Two caps per indicator stand, 8,000 a year, hold the ball joints at the ends of its arm. A piston presses a 16 mm ball forward into the cap with 3,080 N when locked and 6,160 N at worst. Taking the ball's centre as zero and the arm's direction as positive, the cap turns on a 17.96 mm spigot that runs from 6.5 to 13 mm, where the arm steps up to 23.5 mm. A 1.2 mm square wire at 9.7 mm, half sunk in the spigot, must carry the thrust; it is driven in from outside and keeps a straight 6 mm tail. The balls sit on necks of 8.5 or 6 mm, which widen from 16 or 13.5 mm out to collars of 11 or 10 mm. These studs are passed through from inside and must fold 90 degrees to the arm. Coolant is present.

The cap is a small, heavily loaded ring with a precise seat, so it is turned from 42CrMo4 at about 30 HRC, slotted, tumbled and blackened. Seat, spigot bore and wire groove come from one chucking and stay in line.

The mouth is 11.5 mm: the collars pass, the ball does not. The seat is relieved near the ball's equator, where the ball would wedge. A 10 mm slot crosses the nose and ends 4.4 mm behind the centre, 0.15 mm beyond the folded 8.5 mm neck. It leaves about 41 mm² of projected seat, or 150 MPa at 6,160 N.

Outside, the cap tapers from 25 to 23.5 mm to meet the arm. Its greatest radius, 12.5 mm, ends 1 mm short of where the nearer neck widens. The wire groove is 1.3 mm wide, and a 1.8 mm hole leads into it at a tangent, for driving in the wire and keeping its tail.

The model, in FreeCAD:

```python
"""Socket cap. Socket of a ball joint. The slot lets the stud fold over, and swivels to the side where it is wanted."""

from math import radians, tan
import FreeCAD as App
import Part
from FreeCAD import Vector

BALL_D = 16
MOUTH_D = 11.5
SLOT_W = 10
SLOT_END = 4.4
CAP_D = 25.5
CAP_NOSE = 7
CAP_ROUND = 5
SEAM = 13
SEAM_GAP = 0.2
SEAM_D = 23.5
SPIGOT_D = 18
SPIGOT = 6.5
WIRE = 1.2
WIRE_Z = 9.7
WIRE_GROOVE = 1.3
WIRE_HOLE = 1.8
CAP_GROOVE = WIRE_Z - (WIRE_GROOVE - WIRE) / 2


def turned(*points):
    """Round piece, from the (diameter, z) corners of its half section."""
    corners = [Vector(d / 2, 0, z) for d, z in points]
    section = Part.Face(Part.makePolygon(corners + corners[:1]))
    return section.revolve(Vector(0, 0, 0), Vector(0, 0, 1), 360)


def groove(z, outer, root, width):
    return turned((root, z - width / 2), (outer + 1, z - width / 2), (outer + 1, z + width / 2), (root, z + width / 2))


def point(d):
    """Length of a twist drill's point."""
    return d / 2 / tan(radians(59))


def drilled(origin, d, depth):
    """Hole along -X from the origin, with the drill's point."""
    corners = [(0, 0), (0, d / 2), (-depth, d / 2), (-depth - point(d), 0), (0, 0)]
    section = Part.Face(Part.makePolygon([origin + Vector(x, y, 0) for x, y in corners]))
    return section.revolve(origin, Vector(1, 0, 0), 360)


rim, floor = SEAM - SEAM_GAP, SEAM - SPIGOT - 0.5
cap = turned((MOUTH_D, -CAP_NOSE), (CAP_D, -CAP_NOSE), (SEAM_D, rim), (SPIGOT_D, rim), (SPIGOT_D, floor), (BALL_D + 0.2, floor),
             (BALL_D + 0.2, -1), (BALL_D - 1.4, -3), (MOUTH_D, -3))  # clear of the ball's equator, where it would wedge
cap = cap.cut(Part.makeSphere(BALL_D / 2))
bottom = min(cap.Faces, key=lambda f: f.CenterOfMass.z)
cap = cap.makeFillet(CAP_ROUND, [max(bottom.Edges, key=lambda e: e.Curve.Radius)])
top = max(cap.Faces, key=lambda f: f.CenterOfMass.z)
cap = cap.makeChamfer(0.3, top.Edges)
cap = cap.cut(groove(CAP_GROOVE, SPIGOT_D + WIRE_GROOVE - 1, SPIGOT_D - 1, WIRE_GROOVE))
cap = cap.cut(drilled(Vector(CAP_D / 2, SPIGOT_D / 2, CAP_GROOVE), WIRE_HOLE, CAP_D / 2))  # the wire goes in here

r = SLOT_W / 2
left, right = Vector(-CAP_D, -r, SLOT_END - r), Vector(-CAP_D, r, SLOT_END - r)
end = Part.Arc(left, Vector(-CAP_D, 0, SLOT_END), right).toShape()
sides = Part.makePolygon([right, Vector(-CAP_D, r, -CAP_NOSE - 1), Vector(-CAP_D, -r, -CAP_NOSE - 1), left])
slot = Part.Face(Part.Wire([end] + sides.Edges)).extrude(Vector(2 * CAP_D, 0, 0))
result = cap.cut(slot)
Part.show(result)
```
